- A flat arm holds a part sensor out from the side of a column. Stiffen its free length against fore-and-aft shaking, and give the sensor's 4 mm lead a ledge to lie on.
- Datum: the arm's free end, at its rear face and top edge.
- The arm is mild steel, 40 mm high and 10 mm thick. It reaches the column's side 127 mm from the datum.
- The column is 70 mm deep and stands behind the arm's rear face.
- Load: under 0.2 kg of sensor and plate, shaken by a transfer slide on the same column.
- Painted, indoors. Ten a year.

Upright, the arm is stiff against weight but only 10 mm thick against fore-and-aft shaking: 40 x 10³ / 12 = 3,300 mm⁴. A flat plate behind it lies the right way round. At 55 mm deep and 5 mm thick it adds 5 x 55³ / 12 = 69,000 mm⁴ over the free length.

The shelf is 127 mm long, from the arm's end to the column's side. Its depth stays within the column's 70 mm and gives the lead a broad place to lie. With its top level with the arm's, the lead crosses no step.

It is a plain rectangle, laser-cut from S235 sheet with square edges for the weld along the arm. It has no holes.

The part in FreeCAD (millimetres):

```python
"""Arm shelf. x runs from the arm's free end to the column and y to the rear; z = 0 is the underside, 5 mm below the datum."""

import FreeCAD as App
import Part
from FreeCAD import Vector

MAST_X = 772
MAST = 70
ARM_X = 610
SHELF_D = 55
SHELF_T = 5

result = Part.makeBox(MAST_X - MAST / 2 - ARM_X, SHELF_D, SHELF_T, Vector(0, 0, 0))
Part.show(result)
```
